- Function: carries the front of a bathroom cupboard's floor and the lower pivot of its door.
- Datum: z = 0 at the floor's surface, x = 0 midway between the posts, y = 0 on the screw line, y pointing into the cupboard.
- Posts: faces at x = ±153, front faces at y = -9. A 5 x 60 screw comes through each 27 mm post at y = 0, z = -16.
- Floor panel: 6 mm thick, flush at z = 0, front edge at y = 7.5, to be glued down.
- Door pivot: a 6 mm pin at x = -140, y = 0, reaching z = -8. Around it a washer, 12 mm across, turns on the rail's top.
- Loads: 50 N from the floor; 250 N down on the washer when a child hangs on the door; 580 N sideways on the pin at the door's stop, mostly along the rail; 185 N rearward on the pin under the hanging child.
- Wet-room air. 10,000 a year.

Washer and floor panel compete for the top of this rail. With an 8 mm ledge cut into a 15 mm rail, only 7 mm would remain, too little for a 12 mm washer. So the rail is 20 mm thick: 15 mm of full-height top for the pivot, then a 5 mm ledge, 6 mm down, for the floor. The washer presses with 250 N / 81 mm² = 3.1 MPa.

The pivot hole is 6.5 mm wide, so the pin turns freely, and 9 mm deep, 1 mm beyond its tip. The sideways load gives 580 / (6 x 8) = 12 MPa. Across the grain, the child's 185 N gives 3.9 MPa and the forward part of the stop load, about 300 N, gives 6.3 MPa, which is to be tested. The rail is 28 mm high, and the screw passes 4.5 mm below the hole.

The rail is sawn from laminated bamboo, rebated in one pass along its length, and drilled. Pilot holes of 3.5 mm, 34 mm deep, keep the ends from splitting and take the screw's 33 mm.

CAD program (CadQuery, mm):

```python
"""Front floor rail."""

import cadquery as cq

WIDTH = 360
EASE = 1
POST = 27
CLEAR_W = WIDTH - 2 * POST
FLOOR_T = 6
RAIL_T, RAIL_H = 15, 28
FLOOR_LEDGE = 5  # the floor rails are thicker by this ledge for the floor panel
SCREW_L = 60
SCREW_PILOT = 3.5
SCREW_DROP = 16  # below the rail's top
SCREW_PILOT_L = SCREW_L - POST + 1
DOOR_GAP = 3
DOOR_W = CLEAR_W - 2 * DOOR_GAP
PIN_EDGE = 10
PIN_GRIP = 8
PIVOT_HOLE = 6.5
PIN_ROOM = 1  # beyond each pin's tip, and so the most that the door can lift
PIVOT_L = PIN_GRIP + PIN_ROOM
PIVOT_X = PIN_EDGE - DOOR_W / 2  # in the frame


def rebated_rail(thickness, ledge, drop, screw_drop=SCREW_DROP):
    """A rail along X, its top at z = 0 and its screws at y = 0; the rebate opens toward +Y."""
    inner = thickness - RAIL_T / 2
    rebate = cq.Workplane("XY").box(CLEAR_W, ledge, drop).translate(
        (0, inner - ledge / 2, -drop / 2)
    )
    return (
        cq.Workplane("XY")
        .box(CLEAR_W, thickness, RAIL_H)
        .edges("|X")
        .fillet(EASE)
        .translate((0, inner - thickness / 2, -RAIL_H / 2))
        .cut(rebate)
        .faces("<X")
        .workplane(origin=(0, 0, -screw_drop))
        .hole(SCREW_PILOT, SCREW_PILOT_L)
        .faces(">X")
        .workplane(origin=(0, 0, -screw_drop))
        .hole(SCREW_PILOT, SCREW_PILOT_L)
    )


result = (
    rebated_rail(RAIL_T + FLOOR_LEDGE, FLOOR_LEDGE, FLOOR_T)
    .faces(">Z")
    .workplane(origin=(PIVOT_X, 0, 0))
    .hole(PIVOT_HOLE, PIVOT_L)
)
```
